- Outer half of a toy robot's hollow left leg, closed against an inner half.
- Datum: hip axis in the leg's seam plane.
- Hip shaft: 3 mm steel, ending 4.5 out. Two more end there, 8 ahead and 9 behind. All three are pressed into the robot's body.
- Two links, 3 mm thick and centred on the seam, hang from the front and rear shafts and run down to the shoe. They have 3.12 mm eyes and are to carry the body; the leg must not take over.
- Ankle pin: 3 by 28 mm, centred on the seam, 75 below. The shoe's neck is 16 mm wide and tilts 10° each way.
- Inner half: 2.6 mm screws 22 and 48 below, with sockets 5.3 wide and 1.2 deep at the seam.
- A round cap is fixed at the knee, 48 below.
- A 22 mm cap is bonded over the ankle, 19.3 out. Its stud enters the ankle bore and keeps the pin in.
- A trim strip on the shin has two 3 mm pegs in the seam, 36 and 55 below.
- Load: 80 N along the leg at the ankle, when a toe is pushed.
- 100,000 a year.

The leg is a visible shell with two bearings, so ABS at 1.5 mm, moulded with the opening direction straight outward. Splitting it along the seam lets it close over the shoe's neck and the links.

At the hip a post takes the shaft in a blind 3.3 mm bore. That is looser than the links' 3.12 mm eyes, so the links carry the body. The shaft is held by its press fit in the robot's body; should that slacken, the bore's closed end, 2.6 mm beyond it, keeps it in.

At the ankle the bore is 3.12 mm over a land of only 0.4 mm, next to the shoe's neck. From there its draft widens it by 0.1 mm up to the pin's end, so the pin lies on the land first. Each half takes 40 N, which gives 40/(3 × 0.4) = 33 MPa. That is under ABS's yield of about 40 MPa, but not by much; as the land beds in, the pin bears on more of the bore.

Short ribs halfway down stand 1.7 mm from the seam and guide the links with 0.2 mm to spare.

Two bosses with 2.1 mm pilots stand 1.2 mm over the seam and enter the inner half's sockets, which lines the halves up. A blind hole at the knee takes the cap's plug. Raised bands break up the shin.

The part in build123d (millimetres):

```python
"""Leg outer left."""

import math
from bisect import bisect
from functools import cache
from itertools import accumulate
from build123d import *

def tan(angle):
    return math.tan(math.radians(angle))


def flipped(outline):
    return [(-c[0], *c[1:]) for c in reversed(outline)]


def whole(half):
    """A symmetric outline from its half at +u."""
    return half + flipped([c for c in half if c[0]])


def rect(u0, u1, v0, v1, radius=0):
    return [(u0, v0, radius), (u1, v0, radius), (u1, v1, radius), (u0, v1, radius)]


THIN = 1.5  # limbs, trim and gearbox
DRAFT = 1
CORE_DRAFT = 0.6  # ribs and bosses
PLAY = 0.2  # between mouldings that move
GLUE = 0.05  # bond line
PILOT_D = 2.1
SCREW_HOLE_D = 2.9
BOSS_D, WELL_D, WELL_FLOOR, WELL_WALL = 5.2, 5.4, 1.6, 1.1
BOSS_LENGTH = 13  # where a shell is deeper, the other half's well reaches over the seam to the boss
NEST, NEST_PLAY = 1.2, 0.1  # each boss enters a socket in that well, which locates the halves
LEAD_IN = 0.4  # at the mouths of bores and the ends of shafts
PEG_D = 3
LEG_X = 36.5
LEG_LENGTH = 75
LEG = [(-85, -25.6, 15.5, 23, 23.4, 3), (-80, -25.8, 16.2, 22, 22.5, 3), (-74, -25.3, 17, 20.3, 20.8, 3), (-68, -23, 17.3, 18.2, 18.7, 3),
    (-60, -19.2, 16.5, 16.5, 16.7, 2.8), (-50, -16.2, 15.5, 15.5, 15.3, 2.6), (-40, -14.3, 15, 15, 13.8, 2.5), (-30, -13.4, 14.8, 14.6, 12.2, 2.4),
    (-20, -13.2, 14.6, 14.2, 11.6, 2.4), (-1, -13, 14.4, 13.8, 11.4, 2.4)]
LEG_HEM = [(-40, -80), (-8, -81, 20), (30, -74.5), (30, -95), (-40, -95)]
HIP_BLOCK = [(-13.5, -13, 6), (15.2, -13, 6), (15.2, 6.3, 6), (0, 9, 20), (-13.5, 5, 7)]
HIP_WIDTH = {1: 8.6, -1: 14.6}
HIP_PAD, HIP_PAD_X = [(-4, -2, 2), (9, -2, 2), (9, -18, 3), (-1, -18, 3)], 14
HIP_EYE = (-8, -1.5)
LEG_BANDS = [[(-30, -31), (30, -25), (30, -29.5), (-30, -35.5)], [(-30, -41), (-9, -41, 1), (-10, -53), (-13, -53), (-14, -58.5), (-30, -58.5)],
    [(-30, -63.5), (-15, -63.5, 1), (-16.5, -69.5, 1), (-30, -69.5)]]
SHIN_PANEL_HALF, SHIN_OVAL = 7.6, rect(-5.4, 5.4, -68.8, -62.6, 2.9)
KNEE_Z, KNEE_X, KNEE_CAP_D = -48, 17.4, 13
ANKLE_CAP_D = 22
ANKLE_CAP_X = 19.3
LEG_SCREWS = [(0, KNEE_Z, 12.7), (0, -22, 10.2)]
STRIP_PEGS = [(0, -36), (0, -55)]
TURRET_HALF = 8
THROW = 3
CRANK_RISE = 17
CRANK_PIN_D = 4
HIP_SWING = math.degrees(math.asin(THROW / CRANK_RISE))
SHAFT_D = 3
RUN = 0.12
LINK_Y = (-8, 9)
LINK_T = 3
LINK_HUB_D = 5.6
TONGUE_X, TONGUE_T, TONGUE_HALF, TONGUE_LENGTH = 21.9, 2.5, 7, 42.5
LEVER_X = 24.9
LEVER_T = 2.4
FRONT = Plane.XZ  # u = x, v = z, heights forward
SIDE = Plane.YZ  # u = y, v = z, heights to the robot's left


def contour(outline, grow=0, height=0):
    """The outline as a wire at that height, set out by grow, with its corners rounded."""
    spots = [Vector(c[0], c[1], height) for c in outline]
    hand = math.copysign(1, sum(a.cross(b).Z for a, b in zip(spots, spots[1:] + spots[:1])))
    corners = []
    for k, spot in enumerate(spots):
        come, go = (spot - spots[k - 1]).normalized(), (spots[(k + 1) % len(spots)] - spot).normalized()
        turn = math.atan2(come.cross(go).Z, come.dot(go))
        spot += (come + go).cross(Vector(0, 0, hand)) * (grow / (1 + come.dot(go)))
        radius = outline[k][2] if len(outline[k]) > 2 else 0
        radius = radius and max(radius + grow * hand * math.copysign(1, turn), 0.2)
        reach = radius * math.tan(abs(turn) / 2)
        corners.append((spot - come * reach, spot + (go - come).normalized() * radius * (1 / math.cos(turn / 2) - 1), spot + go * reach, radius))
    edges = []
    for (start, middle, end, radius), following in zip(corners, corners[1:] + corners[:1]):
        edges += [Edge.make_three_point_arc(start, middle, end)] if radius else []
        edges.append(Edge.make_line(end, following[0]))
    return Wire(edges)


def prism(outline, start, end, on, draft=DRAFT, grow=0):
    """The outline, true at height start, drawn to height end and narrowing by the draft."""
    if not draft:
        return Solid.extrude(on * Face(contour(outline, grow, start)), on.z_dir * (end - start))
    return Solid.make_loft([on * contour(outline, grow, start), on * contour(outline, grow - abs(end - start) * tan(draft), end)], ruled=True)


def post(spot, d, start, end, on, draft=CORE_DRAFT):
    """A round post of diameter d at height start, narrowing by the draft towards height end."""
    length = abs(end - start)
    base = Plane(on.from_local_coords((*spot, start)), on.x_dir, on.z_dir * math.copysign(1, end - start))
    return Solid.make_cone(d / 2, d / 2 - length * tan(draft), length, base) if draft else Solid.make_cylinder(d / 2, length, base)


def turned(profile, on, spot=(0, 0), side=1):
    """The outline (radius, height) revolved about the normal through spot."""
    face = Plane.XZ * Face(contour([(c[0], side * c[1], *c[2:]) for c in profile]))
    return on.location * Pos(*spot) * Solid.revolve(face, 360, Axis.Z)


def half_section(station, u0, u1, height, fullness, crest, lean, tilt, side):
    """Half a superellipse over the parting plane; lean and tilt are the draft of its flanks and of its plane."""
    turns = [k * math.pi / 200 for k in range(201)]
    rise = [height * math.sin(t) ** (2 / fullness) if 0 < k < 200 else 0 for k, t in enumerate(turns)]
    fine = [(crest + ((u1 - crest - lean * w) if t < math.pi / 2 else (u0 - crest + lean * w)) * abs(math.cos(t)) ** (2 / fullness), station + tilt * w, side * w)
        for t, w in zip(turns, rise)]
    run = [0, *accumulate(math.dist(a, b) for a, b in zip(fine, fine[1:]))]
    spots = [(bisect(run, s := run[-1] * k / 14) - 1, s) for k in range(1, 14)]
    points = [fine[0], *(tuple(a + (b - a) * (s - run[i]) / (run[i + 1] - run[i]) for a, b in zip(fine[i], fine[i + 1])) for i, s in spots), fine[-1]]
    ways = [Vector(-lean, way * tilt, way * side).normalized() * (run[-1] / 14) for way in (1, -1)]
    return Wire([Edge.make_spline(points, ways, parameters=list(range(15)), scale=False), Edge.make_line(fine[-1], fine[0])])


def faired(rows, count):
    """Rows at even steps, on curves that pass through the given ones and never overshoot them."""
    steps = [math.hypot(b[0] - a[0], max(abs(q - p) for p, q in zip(a[1:4], b[1:4]))) for a, b in zip(rows, rows[1:])]
    rates = [[(q - p) / h for p, q in zip(a, b)] for a, b, h in zip(rows, rows[1:], steps)]
    slopes = [rates[0], *([2 * p * q / (p + q) if p * q > 0 else 0 for p, q in zip(a, b)] for a, b in zip(rates, rates[1:])), rates[-1]]
    run, out = [0, *accumulate(steps)], []
    for i in range(count):
        k = min(bisect(run, s := i * run[-1] / (count - 1)), len(steps)) - 1
        t, h = (s - run[k]) / steps[k], steps[k]
        out.append([(1 + 2 * t) * (1 - t) ** 2 * a + t * (1 - t) ** 2 * h * p + t * t * (3 - 2 * t) * b + t * t * (t - 1) * h * q
            for a, b, p, q in zip(rows[k], rows[k + 1], slopes[k], slopes[k + 1])])
    return out


def hull(rows, on, side, grow=0, count=16):
    """A smooth half body through the rows, on that side of the plane, set out by grow (in, if negative). Flanks and ends have draft."""
    fine = faired([(*r[:5], r[5] if len(r) > 5 else (r[1] + r[2]) / 2) for r in rows], 300)
    first, last, way, out = fine[0][0], fine[-1][0], math.copysign(1, grow), []
    for r in faired(fine, 40) if grow else ():  # a ball of radius grow rolls along each of the three profiles
        at = min(max(r[0] + min(grow, 0) * (2 * (r[0] - first) / (last - first) - 1), first), last)
        near = [(f, math.sqrt(grow**2 - (f[0] - at) ** 2)) for f in fine if abs(f[0] - at) < abs(grow)]
        out.append((at + max(grow, 0) * (2 * (at - first) / (last - first) - 1), *(s * max(s * f[i] + lift for f, lift in near) for i, s in ((1, -way), (2, way), (3, way))), *r[4:]))
    rows, wires = faired(out or fine, count), []
    for k, r in enumerate(rows):
        a, b = rows[max(k - 1, 0)], rows[min(k + 1, count - 1)]
        steep = min(math.hypot(1, max(abs(b[1] - a[1]), abs(b[2] - a[2])) / (b[0] - a[0])), 3)
        wires.append(on * half_section(*r, tan(1.5 * DRAFT) * steep, tan(DRAFT) * (1 - 2 * (r[0] - rows[0][0]) / (rows[-1][0] - rows[0][0])), side))
    return Solid.make_loft(wires)


def union(*solids):
    return solids[0].fuse(*solids[1:])


def common(a, *others):
    for b in others:
        a = Part(a.intersect(b).solids())
    return a


def bore(spot, d, mouth, end, on, draft=0, lead=LEAD_IN):
    """A hole of diameter d with a lead-in at its mouth, narrowing by the draft towards its end."""
    way = math.copysign(1, end - mouth)
    return turned([(0, mouth), (d / 2 + lead, mouth), (d / 2, mouth + way * lead), (d / 2 - abs(end - mouth) * tan(draft), end), (0, end)], on, spot)


def peg(spot, d, root, tip, on):
    """A pin of diameter d with a lead-in at its tip."""
    return turned([(0, root), (d / 2, root), (d / 2, tip - math.copysign(LEAD_IN, tip - root)), (d / 2 - LEAD_IN, tip), (0, tip)], on, spot)


def screw_boss(spot, start, end, on):
    return post(spot, BOSS_D, start, end, on, -CORE_DRAFT)


def pilot(spot, start, end, on):
    return bore(spot, PILOT_D, start, end, on, 0.55, 0.3)


def boss_top(screw):
    """How far from the seam the boss ends; below zero it stands over the seam."""
    return screw[2] - BOSS_LENGTH if screw[2] > BOSS_LENGTH else -NEST


def head_seat(screw):
    return WELL_FLOOR - boss_top(screw)


def shell_boss(screw, side, on, deep):
    return screw_boss(screw[:2], side * boss_top(screw), side * deep, on)


def shell_pilot(screw, side, on):
    return pilot(screw[:2], side * boss_top(screw), side * screw[2], on)


def well_tube(screw, side, on, deep):
    return post(screw[:2], WELL_D + 2 * WELL_WALL, -side * (boss_top(screw) + NEST), side * deep, on, -CORE_DRAFT)


def screw_well(screw, side, on, deep):
    """The counterbore that sinks a screw to its seat, and the hole through the floor."""
    seat = head_seat(screw)
    return [post(screw[:2], WELL_D, side * seat, side * deep, on, -CORE_DRAFT), post(screw[:2], SCREW_HOLE_D, side * (seat - WELL_FLOOR), side * (seat + 1), on, 0)]


def boss_socket(screw, side, on, play=NEST_PLAY):
    return bore(screw[:2], BOSS_D + play, -side * (boss_top(screw) + NEST), -side * boss_top(screw), on, 0, 0.3)


def over_seam(side, on, bosses=(), wells=()):
    """The parts of these screws' bosses and wells that stand in the other half."""
    return [*(shell_boss(p, side, on, 0) for p in bosses if boss_top(p) < 0), *(well_tube(p, side, on, 0) for p in wells if boss_top(p) > 0)]


def plug_d(screw, height):
    """What is bonded in a screw's well has this diameter at that height."""
    return WELL_D + 2 * (height - head_seat(screw)) * tan(CORE_DRAFT) - 2 * GLUE


@cache
def leg_hull(side, grow=0):
    return hull([(z, front, back, outer if side > 0 else inner, n) for z, front, back, inner, outer, n in LEG], SIDE, side, grow, 14)


@cache
def leg_form(side, grow=0):
    ankle = (0, -LEG_LENGTH)
    knee = turned([(0, 11), (KNEE_CAP_D / 2 + 3.2 + grow, 11), (KNEE_CAP_D / 2 + 0.8 + 0.7 * grow, KNEE_X + grow, 0.6), (0, KNEE_X + grow)], SIDE, (0, KNEE_Z), side)
    pad = [prism(HIP_PAD, 6.5, HIP_PAD_X + grow, SIDE, 12, grow + 0.1)] if side > 0 else []
    body = union(leg_hull(side, grow), prism(HIP_BLOCK, 0, side * (HIP_WIDTH[side] + grow), SIDE, DRAFT, grow), knee, *pad)
    return body - post(ankle, ANKLE_CAP_D + 0.2 - 2 * grow, side * (ANKLE_CAP_X + grow), side * 30, SIDE, -DRAFT)


@cache
def leg_skin(side):
    bands = common(leg_hull(side, 0.55), Part([prism(band, 0, side * 24, SIDE) for band in LEG_BANDS]))
    panel = common(leg_hull(side, 1), prism(rect(-30, -10, -84, -44), 0, side * SHIN_PANEL_HALF, SIDE))
    oval = common(leg_hull(side, 1.5), prism(SHIN_OVAL, 15, 30, FRONT, 0))
    ankle = post((0, -LEG_LENGTH), ANKLE_CAP_D, side * 11, side * ANKLE_CAP_X, SIDE, 2)
    hip = [post(HIP_EYE, 8.4, 6, 11.8, SIDE, 4) - post(HIP_EYE, 5.6, 11.2, 13, SIDE, 0)] if side > 0 else []
    return union(leg_form(side), bands, panel, oval, ankle, *hip)


def tongue():
    """A slotted lever with a pin, above the hip; only the inner half has it."""
    inner = TONGUE_X - LEG_X
    with BuildPart() as lever:
        add(prism(whole([(TONGUE_HALF, 4), (TONGUE_HALF, CRANK_RISE + 7, 10), (3.4, TONGUE_LENGTH + 3.6, 3)]), inner, inner + TONGUE_T, SIDE, 0))
        add(peg((0, TONGUE_LENGTH), CRANK_PIN_D, inner + 1, LEVER_X + LEVER_T + 0.6 - LEG_X, SIDE))
        with BuildSketch(SIDE.offset(inner)):
            with Locations((0, CRANK_RISE)):
                SlotCenterToCenter(2 * THROW + 0.6, CRANK_PIN_D + PLAY, rotation=90)
        extrude(amount=TONGUE_T, mode=Mode.SUBTRACT)
    return lever.part


def link_track(y):
    """A slot in the inner half's wall, in which a link's hub swings."""
    half, reach = LINK_HUB_D / 2 + PLAY, LINK_HUB_D / 2 + abs(y) * tan(HIP_SWING + 0.6)
    return prism(rect(0.99 * y - half, 0.99 * y + half, -reach, reach, LINK_HUB_D / 2), THIN - HIP_WIDTH[-1], -16, SIDE, -DRAFT)


def leg_openings(side):
    ankle = post((0, -LEG_LENGTH), SHAFT_D + RUN, side * (TURRET_HALF + 1), side * 20, SIDE, -CORE_DRAFT)
    if side > 0:
        return [ankle, post((0, KNEE_Z), plug_d(LEG_SCREWS[0], KNEE_X - 3.4) + 2 * GLUE, KNEE_X - 3.4, KNEE_X + 1, SIDE, -CORE_DRAFT)]
    hip = bore((0, 0), SHAFT_D + PLAY + 0.25, -HIP_WIDTH[-1], -1, SIDE, 0.55)  # freer than the links' eyes, so that the links carry the body
    return [ankle, hip, *map(link_track, LINK_Y), *(cut for p in LEG_SCREWS for cut in screw_well(p, -1, SIDE, 20))]


def leg_notches(side):
    return [prism(LEG_HEM, 0, side * 30, SIDE, -CORE_DRAFT), *(post(p, PEG_D + 2 * GLUE, 10, 22, FRONT, 0) for p in STRIP_PEGS)]


def leg(side):
    with BuildPart() as room:
        add(leg_form(side, -THIN))
        add(common(leg_hull(side, 1 - THIN), prism(rect(-30, -12, -84, -44 - THIN), 0, side * (SHIN_PANEL_HALF - THIN), SIDE)))  # follows the shin's panel
        add([well_tube(p, -1, SIDE, 25) if side < 0 else shell_boss(p, 1, SIDE, 25) for p in LEG_SCREWS], mode=Mode.SUBTRACT)
        if side > 0:
            add(post((0, KNEE_Z), WELL_D + 2.6, KNEE_X - 4.7, KNEE_X, SIDE, -CORE_DRAFT), mode=Mode.SUBTRACT)  # round the knee cap's plug
        add([post((0, 0), 6.4, side * (LINK_T / 2 + PLAY), side * 20, SIDE, -CORE_DRAFT),
            post((0, -LEG_LENGTH), 6.4, side * (TURRET_HALF + PLAY), side * 25, SIDE, -CORE_DRAFT)], mode=Mode.SUBTRACT)
        add([prism(rect(y - math.copysign(1, y), 2 * y, -35.5, -34.5), side * (LINK_T / 2 + PLAY), side * 20, SIDE, -CORE_DRAFT) for y in LINK_Y], mode=Mode.SUBTRACT)  # guide the links
    with BuildPart() as half:
        add(leg_skin(side))
        add([room.part, *leg_notches(side)], mode=Mode.SUBTRACT)
        if side < 0:
            add([piece - prism(HIP_BLOCK, 0, -20, SIDE, DRAFT, -0.8) for piece in (tongue(), prism(rect(-TONGUE_HALF, TONGUE_HALF, 5, 8.8), TONGUE_X + TONGUE_T - LEG_X, 0, SIDE, CORE_DRAFT))])
        else:
            add(over_seam(1, SIDE, bosses=LEG_SCREWS))
            add([bore((0, 0), SHAFT_D + PLAY + 0.1, LINK_T / 2 + PLAY, HIP_WIDTH[1] - THIN, SIDE, 0.55), *(shell_pilot(p, 1, SIDE) for p in LEG_SCREWS)], mode=Mode.SUBTRACT)
        add([*leg_openings(side), bore((0, -LEG_LENGTH), SHAFT_D + RUN, side * (TURRET_HALF + PLAY), side * (TURRET_HALF + 1), SIDE),
            *(boss_socket(p, -1, SIDE) for p in LEG_SCREWS if side < 0)], mode=Mode.SUBTRACT)
    return half.part


@cache
def make_leg_outer_left():
    return leg(1)


result = make_leg_outer_left()
```
